A depth camera looks out of the front of our delivery robot, and it needs a mount that holds its aim while the robot rattles over tiles. 150 a year.

Datum: the top of a 6 mm steel shelf, on the line through two M4 threads 44 apart. The camera is 90 by 25 by 25 and weighs 75 g. The centre of its back must lie 14.4 forward and 72.9 up, and it looks forward and 30 degrees upward. Two M3 threads, 6 deep and 45 apart, are in that back, level with its centre.

A sensor lead comes through from the front at 45 up, on the centre line. It is protected by a stock grommet for a 16 hole in 2 mm sheet. Another sensor's mount begins 8 behind the datum line, and pillars leave 117 free across. Count on shocks of 5 g.

One strip with two bends reaches from shelf to camera, so I cut and fold it from 2 mm DC01, the sheet the grommet is made for, and powder coat it.

The foot lies on the shelf and ends 6.5 behind the screws, clear of the next mount. At 21 forward the strip turns upright, and near 60 up it leans back by 30 degrees to lie flat on the camera's back. The bend sets the aim, so nothing needs adjusting. The leaning part ends 10 above the camera's centre, enough to surround the two M3 holes.

At 64 wide the strip covers both screw pairs and stays well inside the pillars. A 5 g shock on 75 g is 3.7 N, at the camera's middle, 79 up. On the 80 g of strip above the foot it is 3.9 N, 42 up. Together that gives 0.46 N m at the foot's bend, or 460 / 43 = 11 MPa, so it needs no ribs. The 16 hole sits in the upright web, between the bends.

The part in CadQuery (millimetres):

```python
"""Camera bracket, drawn at its place in the robot: forward is -y, z is the height over the floor, and the brief's datum lies at y = -220, z = 96."""

import math
import cadquery as cq

CLEAR = {3: 3.4, 4: 4.5, 5: 5.5, 6: 6.6, 8: 9}  # clearance holes
STEEL_T = 6
BRIDGE_Z = 90
BRIDGE_TOP = BRIDGE_Z + STEEL_T
SHEET_T, SHEET_R = 2, 2  # thickness and inside bend radius
RECESS_FOOT = (0, -269, 171)
RECESS_TILT = 30
WINDOW_UP = 15.5
CAMERA_H = 25
CAMERA_FACE = 6
CAMERA_SCREW_X = 22.5
CAMERA_BRACKET_Y, CAMERA_BRACKET_W, GROMMET_D, GROMMET_Z, CAMERA_FOOT_SCREWS = -241, 64, 16, 141, [(-22, -220), (22, -220)]


def leaning(origin, tilt):
    """A face that looks forward and leans back: x across, y up the face, z out of it."""
    return cq.Plane(origin, (1, 0, 0), (0, -math.cos(math.radians(tilt)), math.sin(math.radians(tilt))))


FACET = leaning(leaning(RECESS_FOOT, RECESS_TILT).toWorldCoords((0, WINDOW_UP, 0)), RECESS_TILT)
HALF_T = SHEET_T / 2


def kink(plane, depth, y):
    """Where an upright face at y runs into a plane that lies depth behind a leaning face."""
    spot = plane.toWorldCoords((0, 0, -depth))
    return (y, spot.z + (y - spot.y) * plane.yDir.z / plane.yDir.y)


def edge_on(plane, up, depth):
    spot = plane.toWorldCoords((0, up, -depth))
    return (spot.y, spot.z)


def bend(corner):
    """Picks the edge across the bracket at a (y, z) corner."""
    return cq.selectors.NearestToPointSelector((0, *corner))


CAMERA_BACK = CAMERA_FACE + CAMERA_H

# corners of the edge view, from the foot to the top
OUTER = [
    (-213.5, BRIDGE_TOP),
    (CAMERA_BRACKET_Y - HALF_T, BRIDGE_TOP),
    kink(FACET, CAMERA_BACK, CAMERA_BRACKET_Y - HALF_T),
    edge_on(FACET, 10, CAMERA_BACK),
]
INNER = [
    (-213.5, BRIDGE_TOP + SHEET_T),
    (CAMERA_BRACKET_Y + HALF_T, BRIDGE_TOP + SHEET_T),
    kink(FACET, CAMERA_BACK + SHEET_T, CAMERA_BRACKET_Y + HALF_T),
    edge_on(FACET, 10, CAMERA_BACK + SHEET_T),
]

bracket = (
    cq.Workplane("YZ", origin=(-CAMERA_BRACKET_W / 2, 0, 0))
    .polyline(OUTER + INNER[::-1])
    .close()
    .extrude(CAMERA_BRACKET_W)
    .edges(bend(OUTER[1]) + bend(OUTER[2]))
    .fillet(SHEET_R + SHEET_T)
    .edges(bend(INNER[1]) + bend(INNER[2]))
    .fillet(SHEET_R)
)

foot_holes = (
    cq.Workplane("XY", origin=(0, 0, BRIDGE_TOP))
    .pushPoints(CAMERA_FOOT_SCREWS)
    .circle(CLEAR[4] / 2)
    .extrude(4, both=True)
)
camera_holes = (
    cq.Workplane(FACET)
    .workplane(offset=-CAMERA_BACK)
    .pushPoints([(CAMERA_SCREW_X, 0), (-CAMERA_SCREW_X, 0)])
    .circle(CLEAR[3] / 2)
    .extrude(4, both=True)
)
# for the floor sensor's lead
grommet_hole = (
    cq.Workplane("XZ", origin=(0, CAMERA_BRACKET_Y, GROMMET_Z))
    .circle(GROMMET_D / 2)
    .extrude(4, both=True)
)

result = bracket.cut(foot_holes).cut(camera_holes).cut(grommet_hole)
```
